Where a 5.98 mm piston rod leaves its 16 mm air cylinder, one piece has to guide it and seal it at up to 10 bar. It enters from the front through a 17 mm seat, which narrows to the bore over a 20 degree cone starting 7 mm from the cylinder's front face. A retaining disc with an 8 mm hole holds it from in front, with its inner face 6.3 mm deep; the air duct opens from 12.9 mm. It houses a rod seal with wiper (6 x 10 x 3.2 mm), a polymer bush (8 mm outside, 3 mm long) and an O-ring of 1.5 mm cord, 13 mm inside, that seals it to the bore. The production rate is 4,000 a year.

Bush, seal and outside diameter must share one axis, or the rod rubs. I turn both seats and the outside in one chucking, from 6061-T6 bar.

The 15.95 mm spigot centres the gland in the bore. Its 16.8 mm flange is free in the seat and runs into the spigot over a 20 degree cone, which stops the gland in the cylinder's own lead-in; no separate step is needed. Air pushes it forward with π/4 × (16² − 6²) × 1 MPa = 173 N, and the disc takes that.

The seal's recess is 10 mm wide and 3.4 mm deep, open to the front and closed by the disc. The bush is pressed in behind it against a lip with a 6.5 mm hole, so it can't creep either way. The O-ring groove, 1.2 mm deep, squeezes the cord by about a fifth and leaves 1.8 mm of wall over the recess. At 7.2 mm long, the gland overlaps the duct by 0.6 mm, and its end chamfer leaves the air a way past.

The model, in build123d:

```python
"""Gland. z runs inward from its outer face, which lies 6.3 mm behind the cylinder's front face."""

from math import radians, tan
from build123d import *

BORE = 16
EDGE = 0.3  # broken edges and lead-ins
LEAD_ANGLE = 20  # of the cone from flange to spigot, the same as the cylinder's lead-in
CORD_GROOVE_DEPTH = 1.2
CORD_GROOVE_W = 2
SLIP = 0.05
GLAND_DISC_D = 16.8
GLAND_L, GLAND_FLANGE, GLAND_GROOVE_Z, GLAND_BORE = 7.2, 0.8, 2.1, 6.5
ROD_SEAL_D = 10
ROD_SEAL_ROOM = 3.4
GLAND_FLANGE_D = GLAND_DISC_D  # free in its seat: the spigot centres the gland, and its cone stops it in the lead-in
BUSH_D = 8
BUSH_L = 3


def cone_length(wide, narrow, angle=LEAD_ANGLE):
    """Of a cone between two diameters, at that angle to its axis."""
    return (wide - narrow) / 2 / tan(radians(angle))


def polygon(points, plane=Plane.XY):
    with BuildSketch(plane) as sketch:
        with BuildLine():
            Polyline(*points, close=True)
        make_face()
    return sketch.sketch


def turned(profile, mode=Mode.ADD):
    """Revolves (diameter, z) corners about Z."""
    return revolve(polygon([(d / 2, z) for d, z in profile], Plane.XZ), Axis.Z, mode=mode)


flange, spigot, root = GLAND_FLANGE_D, BORE - SLIP, BORE - 2 * CORD_GROOVE_DEPTH
groove_end, bush_end = GLAND_GROOVE_Z + CORD_GROOVE_W, ROD_SEAL_ROOM + BUSH_L
with BuildPart() as gland:
    turned([(0, 0), (flange - 2 * EDGE, 0), (flange, EDGE), (flange, GLAND_FLANGE),
            (spigot, GLAND_FLANGE + cone_length(flange, spigot)), (spigot, GLAND_GROOVE_Z), (root, GLAND_GROOVE_Z), (root, groove_end),
            (spigot, groove_end), (spigot, GLAND_L - 2 * EDGE), (spigot - 4 * EDGE, GLAND_L), (0, GLAND_L)])
    turned([(0, 0), (ROD_SEAL_D + 2 * EDGE, 0), (ROD_SEAL_D, EDGE), (ROD_SEAL_D, ROD_SEAL_ROOM), (BUSH_D + 2 * EDGE, ROD_SEAL_ROOM),
            (BUSH_D, ROD_SEAL_ROOM + EDGE), (BUSH_D, bush_end), (GLAND_BORE, bush_end), (GLAND_BORE, GLAND_L), (0, GLAND_L)],
           Mode.SUBTRACT)

result = gland.part
```
